This is the driven pivot of a tilting camera ball, held between the cheeks of a fork.

Distances from the ball's centre along the tilt axis:
- Ball wall: about 24 to 34 mm, bore 12 mm. The joint must be gas-tight and carry the drive.
- Cheek: from 35.2 mm, with a 12.3 mm hole; a shaft O-ring of 12 x 2 mm at 36.4 to 39 mm.
- Bearing 6801, bore 12 mm: 39 to 44 mm.
- Pulley centred at 50.5 mm, 7.2 mm long, bore 12 mm with a flat 1 mm deep.
- Cover at 55.8 mm.

The ball is already in the fork when the pivot goes in, from outside. Peak torque is 1.4 N m. Nitrogen must pass between the pulley's space and the ball. Wet, corrosive surroundings; 10 a year.

Everything has to pass the cheek's 12.3 mm hole, so there can be no collar. The pivot is a straight 12 mm pin, 29 mm long, turned from 316 and reaching from 25 to 54 mm.

The inner 10 mm is 0.03 mm oversize, and 9 mm of it is pressed into the ball. Its inner half has a groove 2 mm wide and 9.6 mm in diameter for an O-ring of 1.5 mm cord, which is squeezed to 1.2 mm. The outer half drives the ball: 1.4 N m is only 233 N at its surface. Plain, it would have only the friction of its 0.03 mm, of which an H7 bore can take 0.018 mm and flattened turning marks about 0.01 mm more. So a straight knurl of 64 ridges is rolled on it, from 4.5 to 8.5 mm from the inner end. At 12.2 mm across, it bites about 0.1 mm into the ball all round, and still passes the cheek's hole. Beyond the seat, the journal is a few microns over 12 mm, for the bearing.

A flat 1 mm deep and 7.5 mm long at the outer end takes the pulley's torque. A 6 mm bore right through passes the nitrogen. It costs little strength: even a tube of 10 mm outside and 6 mm inside would see only 8 MPa at peak torque.

CAD program (build123d, mm):

```python
"""Trunnion. z = 0 is its inner end, 25 mm from the ball's centre; z runs outward along the tilt axis."""

from build123d import *

BELOW = (Align.CENTER, Align.CENTER, Align.MAX)
LEAD_IN = 0.5  # chamfer on bores, spigots and shaft ends
PRESS = 0.03  # on a shaft that is pressed in
K6 = 0.01  # on a bearing journal, or off a bore that grips the outer ring
FORK_W = 110
BALL_FLAT = 34
TRUNNION_D = 12
TRUNNION_BORE = 6
TRUNNION_Y = 25
TRUNNION_GROOVE = (1.2, 3.2)
TRUNNION_GROOVE_D = 9.6
TRUNNION_KNURL = (4.5, 8.5)  # from its inner end
KNURL_D, KNURL_RIDGES, KNURL_RIDGE = 12.2, 64, 0.2  # across the crests; pitch 0.6


def outline(points, plane=Plane.XY):
    """A closed outline; a third number chamfers its corner."""
    run = []
    for before, corner, after in zip(points[-1:] + points, points, points[1:] + points[:1]):
        here = Vector(*corner[:2])
        run += [here + (Vector(*other[:2]) - here).normalized() * corner[2] for other in (before, after)] if len(corner) > 2 else [here]
    if sum(a.cross(b).Z for a, b in zip(run, run[1:] + run[:1])) < 0:
        run.reverse()
    with BuildSketch(plane) as sketch:
        Polygon(*run, align=None)
    return sketch.sketch


def half_section(points):
    """Radius and height of each corner of a turned piece."""
    return outline(points, Plane.XZ)


def trunnion(end):
    """The inner half of its seat carries an O-ring; the outer half is knurled and drives."""
    tight, r, step = (TRUNNION_D + PRESS) / 2, (TRUNNION_D + K6 / 2) / 2, BALL_FLAT + 1 - TRUNNION_Y
    (low, high), root = TRUNNION_GROOVE, TRUNNION_GROOVE_D / 2
    with BuildPart() as pin:
        revolve(half_section([(TRUNNION_BORE / 2, 0), (tight, 0, LEAD_IN), (tight, low), (root, low), (root, high), (tight, high), (tight, step), (r, step + 1), (r, end, LEAD_IN), (TRUNNION_BORE / 2, end)]), Axis.Z)
        with BuildSketch(Plane.XY.offset(TRUNNION_KNURL[0])):
            with PolarLocations(KNURL_D / 2 - KNURL_RIDGE, KNURL_RIDGES):
                RegularPolygon(KNURL_RIDGE, 4)  # one corner stands out as a ridge; the furrows rolled between are left out
        extrude(amount=TRUNNION_KNURL[1] - TRUNNION_KNURL[0])
    return pin.part


end = FORK_W / 2 - 1 - TRUNNION_Y
with BuildPart() as driven:
    add(trunnion(end))
    with Locations((TRUNNION_D / 2, 0, end)):
        Box(2, TRUNNION_D, 7.5, align=BELOW, mode=Mode.SUBTRACT)  # the flat that the pulley drives

result = driven.part
```
